One 400 V phase of a transformer has to get from its coil's copper bar to a flexible connector that hangs off to one side, carrying 1,804 A, and 27.8 kA for 2 s in a short circuit. From the centre of the connector's palm, which is 90 mm wide and 50 mm high with two M12 bolts 44 mm apart, the 60 × 10 mm bar is centred 212 mm to the right and ends 85 mm lower; the backs of palm and bar lie in one plane, with 10 mm of room between them and an insulating board. Two earthed M10 bolts cross this room 60 mm below the palm's centre, 50 mm to its left and 260 mm to its right, and clamp the conductor between insulators; it lies in hot oil, and 300 are needed a year.

Since palm and bar share one plane, the link can be a flat piece of 10 mm copper, cut to outline with no bend. It fills the space in front of the board, so the insulators grip it directly.

The head matches the palm, at 90 × 50 mm. Below it a run 60 mm high goes sideways, and a leg 60 mm wide laps the coil's bar by 40 mm. The run carries 1,804 / (60 × 10) = 3.0 A/mm². Through the two 13.5 mm holes the head still has 63 × 10 mm, so the joint is no bottleneck. The brazed lap has 2,400 mm², four times the bar's section.

The run ends 15 mm short of the left bolt's shank and 13 mm short of the right one's, which keeps live copper off earthed steel. All corners are rounded at 4 mm. The link is tinned for its bolted contact.

The model, in CadQuery:

```python
"""Right link."""

import cadquery as cq

LV_XS = [-300, -100, 100, 300]
LIMB_PITCH = 312
PHASES = [-LIMB_PITCH, 0, LIMB_PITCH]
BAR_W = 60
BAR_T = 10
BAR_TOP = 1095
BRAZED_LAP = 40
TAB_W = 90
LAP_H = 50
LAP_HOLE_D = 13.5
LAP_HOLE_PITCH = 44
LAP_Z = BAR_TOP + BAR_W + LAP_H / 2
reach = PHASES[2] - LV_XS[2]

bar = (
    cq.Workplane("XY")
    .box(abs(reach) + BAR_W, BAR_W, BAR_T)
    .translate((reach / 2, -(LAP_H + BAR_W) / 2, 0))
)
lap = (
    cq.Workplane("XY")
    .box(BAR_W, BRAZED_LAP, BAR_T)
    .translate((reach, BAR_TOP - LAP_Z - BRAZED_LAP / 2, 0))
)

result = (
    cq.Workplane("XY")
    .box(TAB_W, LAP_H, BAR_T)
    .union(bar)
    .union(lap)
    .edges("|Z")
    .fillet(4)
    .faces(">Z")
    .workplane(origin=(0, 0, 0))
    .pushPoints([(-LAP_HOLE_PITCH / 2, 0), (LAP_HOLE_PITCH / 2, 0)])
    .hole(LAP_HOLE_D)
)
```
